Six of these posts bring power into a small motor, three for plus and three for ground. Each stands in a nylon socket and ends in a circuit board. The datum is the floor of the socket's mouth.

- The plug takes 0.46 mm posts. The mouth is 6 mm deep.
- Signal posts beside it reach 2.9 mm into the mouth. Power must connect 0.5 mm before them.
- The nylon floor is 2 mm thick, with 0.45 mm holes at 1.27 mm pitch.
- The board lies from 7.4 to 9.0 mm below the datum and has 0.7 mm holes.
- The current is 1.8 A per post.
- Pushing the plug in must not drive the post through the floor.
- 300,000 are needed a year.

At 300,000 a year, a post with a collar is best headed from wire, with no chips and little waste. Brass C260 forms well and conducts well enough: over 13.4 mm the post has about 5 mΩ, so 1.8 A makes 1.8² × 0.005 = 0.016 W.

The post reaches 3.4 mm into the mouth, which gives the 0.5 mm lead over the signals. Below the datum it is 10 mm long, so 1 mm shows under the board for the solder.

A collar of 0.86 mm, 0.4 mm high, rests on the mouth's floor and takes the plug's push. At 1.27 mm pitch it leaves 0.41 mm to the next collar. The shank presses into its hole by 0.01 mm. A moulded hole varies by more than that: in one 0.03 mm too wide, a plain shank would have 0.02 mm of play until it is soldered. So a knurl of twelve ridges is rolled on the shank, 0.50 mm across, from 0.5 to 1.5 mm below the collar. It bites into the nylon, by 0.05 mm in a true hole and still by 0.02 mm in that wide one. Both ends are pointed, one to enter the plug and one to find the board's hole.

CAD program (CadQuery, mm):

```python
"""Supply contact."""

import cadquery as cq

CAN_L = 66
PLUG_DEPTH = 6  # leaves the plug's back to a finger
CONTACT_D = 0.46  # the standard's post
SUPPLY_REACH = 3.4  # into the mouth
CONTACT_COLLAR = (0.4, 0.4)  # larger than the pin by, and high
PIN_TAIL = 1  # through the board
KNURL_D = 0.5  # over its ridges, which bite into the nylon
KNURL_TOP = 0.5  # below the collar
KNURL_L = 1
BOARD_Z = 51
CONTACT_Z = CAN_L - PLUG_DEPTH


def pin_profile(diameter, below, above, collar=None):
    """Half section of a pin that is pointed at both ends; a collar stands on z = 0."""
    r, point = diameter / 2, diameter / 4
    middle = [(r, 0), (r + collar[0] / 2, 0), (r + collar[0] / 2, collar[1]), (r, collar[1])] if collar else []
    return [(0, -below), (r - point, -below), (r, 2 * point - below), *middle, (r, above - 2 * point), (r - point, above), (0, above)]


def contact_profile(reach):
    return pin_profile(CONTACT_D, CONTACT_Z - BOARD_Z + PIN_TAIL, reach, CONTACT_COLLAR)


contact = (
    cq.Workplane("XZ")
    .polyline(contact_profile(SUPPLY_REACH))
    .close()
    .revolve(360, (0, 0), (0, 1))
)

# The corners of three squares make the knurl's twelve ridges
square = (
    cq.Workplane("XY", origin=(0, 0, -KNURL_TOP - KNURL_L))
    .rect(KNURL_D / 2**0.5, KNURL_D / 2**0.5)
    .extrude(KNURL_L)
)
for angle in (0, 120, 240):
    contact = contact.union(square.rotate((0, 0, 0), (0, 0, 1), angle))

result = contact
```
